This is the part of a kitchen faucet that the hand touches most, often wet or soapy. It tilts for flow and swings for heat.

- It sits on a hub with a 12.5 mm round neck. The hub's flat end carries an oval tongue, 11 × 7.4 mm and 3.5 mm high, its long side in the lever's direction.
- An M4 screw, head 7 mm wide and 4 mm high, clamps it along the hub's axis. The head's seat is 7.1 mm above the hub's flat end.
- The screw must be reachable from outside, then hidden by a small round cap of about 7.5 mm.
- Tilting the valve takes about 680 N mm. The finger may need at most 22 N.
- It must survive 45 N at its end, in any direction.
- Appearance: mirror-bright all over, no sharp edges.
- Volume: 40,000 a year.

For a solid piece that is polished and handled daily, the choice is forged brass, chromed. Die-cast zinc tends to hide pores in a section this thick, and they spoil the plating. The forging parts at mid-thickness, and only the seat and holes are milled.

By force alone, 680 / 22 = 31 mm of length would do. At 77 mm the finger needs 9 N, and there is room for a wet hand on a paddle 23.5 mm wide. Its edges are rounded by 5.5 mm.

The paddle narrows to a 12 mm neck, 12 mm thick, before a 22 mm ball. Taken as a round bar, the neck sees 45 × 64 / 170 = 17 MPa at 45 N.

The ball is cut flat below. A shallow 15.5 mm recess hides the edge of the hub's neck, and an oval pocket, 0.1 mm larger than the tongue, takes the twist. From above, a 7.6 mm bore admits the screw's head and then the cap.

The part in CadQuery (millimetres):

```python
"""Lever. z runs up the hub's axis, with the hub's flat end at z = 86.4; x runs toward the lever's tip."""

import cadquery as cq

SLIP = 0.1  # the pocket's play over the tongue, both sides together
BALL_Z, BALL_D, BALL_FLAT, RECESS_D, RECESS_Z = 92, 22, 85.6, 15.5, 86.4
PADDLE_L, PADDLE_W, PADDLE_ROOT, PADDLE_NECK, PADDLE_T, PADDLE_EDGE = 77, 25, 16.5, 11.6, 12, 5.5
NECK_AT, ROOT_AT, TIP_CORNER = 14, 20, 9.5  # along the lever
TONGUE = (11, 7.4, 3.5)
SCREW_HOLE = 4.5
SCREW_Z = 93.5
CAP_D = 7.6


def rod(d, z0, z1):
    """A round bar or hole from z0 to z1."""
    return cq.Workplane("XY", origin=(0, 0, z0)).circle(d / 2).extrude(z1 - z0)


def make_lever_blank():
    side = [(0, BALL_D / 2 - 2.5), (NECK_AT, PADDLE_NECK / 2), (ROOT_AT, PADDLE_ROOT / 2), (PADDLE_L, PADDLE_W / 2)]
    paddle = (
        cq.Workplane("XY", origin=(0, 0, BALL_Z - PADDLE_T / 2))
        .polyline(side + [(x, -y) for x, y in side[::-1]])
        .close()
        .extrude(PADDLE_T)
    )
    # corners of the outline: neck, root, tip
    paddle = paddle.edges("|Z").edges(">>X[1]").fillet(6)
    paddle = paddle.edges("|Z").edges(">>X[3]").fillet(8)
    paddle = paddle.edges("|Z").edges(">X").fillet(TIP_CORNER)
    paddle = paddle.faces("|Z").edges("not <X").fillet(PADDLE_EDGE)

    ball = (
        cq.Workplane("XY", origin=(0, 0, BALL_Z))
        .sphere(BALL_D / 2)
        .rotate((0, 0, 0), (0, 0, 1), 180)
    )
    return paddle.union(ball)


POCKET_SIZE = (TONGUE[0] + SLIP, TONGUE[1] + SLIP, TONGUE[2] + 0.5)

blank = make_lever_blank()
pocket = cq.Workplane("XY", origin=(0, 0, RECESS_Z)).slot2D(*POCKET_SIZE[:2]).extrude(POCKET_SIZE[2])

result = (
    blank
    .cut(rod(BALL_D - 2, BALL_Z - BALL_D, BALL_FLAT))
    .cut(rod(RECESS_D, BALL_FLAT, RECESS_Z))
    .cut(pocket)
    .cut(rod(SCREW_HOLE, RECESS_Z, SCREW_Z))
    .cut(rod(CAP_D, SCREW_Z, BALL_Z + BALL_D))
)
```
